A mains circuit breaker shows through the front panel of a pump box and snaps onto a short rail behind it. The bracket you design holds that rail. 300 a year.

Measure back from the panel's outer face and up from the inside of the floor. The back of the rail lies 64.5 mm behind the panel, with its centre 74.5 mm up. The rail is 35 mm high and 60 mm long, and two M4 screws, 44 mm apart, come through it from the front. Two more M4 screws come up through the floor, 44.5 mm behind the panel and also 44 mm apart. There is no room to hold nuts at either place.

Allow for 50 N when someone pushes the toggle. Wiring and a switch start 88 mm behind the panel, so stay within 80 mm.

Rail and floor are at right angles, so the bracket is an angle with one bend, laser cut from DC01. Nobody can hold a nut here, so the bracket itself carries the threads. That decides the thickness: 3 mm gives four turns of M4, drilled and tapped after bending. Zinc plating protects it.

The foot points forward, under the breaker, where the floor screws come up. The upright's front face stands 64.5 mm behind the panel and its back at 67.5 mm, well clear of the wiring.

It is as wide as the rail, 60 mm, and 95 mm high, so the rail is backed over its full height up to 92 mm. A push of 50 N at the rail bends the upright near the floor with about 50 x 74.5 = 3,700 N mm. Over 60 x 3 mm that is 41 MPa, so the breaker stays put when it is switched.

The part in OpenSCAD (millimetres):

```openscad
// Breaker bracket. y runs back from the upright's front face, 64.5 mm behind the panel's outer face; z runs up from the inside of the floor.
// BREAKER_AT alone gives its height from the floor's underside, one SHEET lower.

$fn = 96;
eps = 0.01;

M4 = [4, 0.7];
SHEET = 1.5;
BREAKER_AT = [-103, 76];
BRACKET_W = 60;
BRACKET_H = 95;
BRACKET_FOOT = 30;
BRACKET_T = 3;
BRACKET_PITCH = 44;
BRACKET_SCREW_Y = -20;

BRACKET_RAIL_Z = BREAKER_AT[1] - SHEET;

function arc(centre, r, from, to, steps = $fn / 4) =
    [for (i = [0 : steps]) let (a = from + (to - from) * i / steps)
        centre + r * [cos(a), sin(a)]];

// The section of an L of sheet, its middle line bent on a radius of 1.5 thicknesses.
module bent_section(foot, height, thickness = SHEET) {
    centre = [-thickness, 2 * thickness];
    polygon(concat(
        [[-foot, 0]],
        arc(centre, 2 * thickness, -90, 0),
        [[thickness, height], [0, height]],
        arc(centre, thickness, 0, -90),
        [[-foot, thickness]]
    ));
}

module hole() {
    translate([0, 0, -eps])
        cylinder(d = M4[0], h = BRACKET_T + 2 * eps);
}

difference() {
    rotate([90, 0, 90])
        linear_extrude(BRACKET_W, center = true)
            bent_section(BRACKET_FOOT, BRACKET_H, thickness = BRACKET_T);

    for (x = [-BRACKET_PITCH / 2, BRACKET_PITCH / 2]) {
        translate([x, BRACKET_SCREW_Y, 0]) hole();
        translate([x, 0, BRACKET_RAIL_Z]) rotate([-90, 0, 0]) hole();
    }
}
```
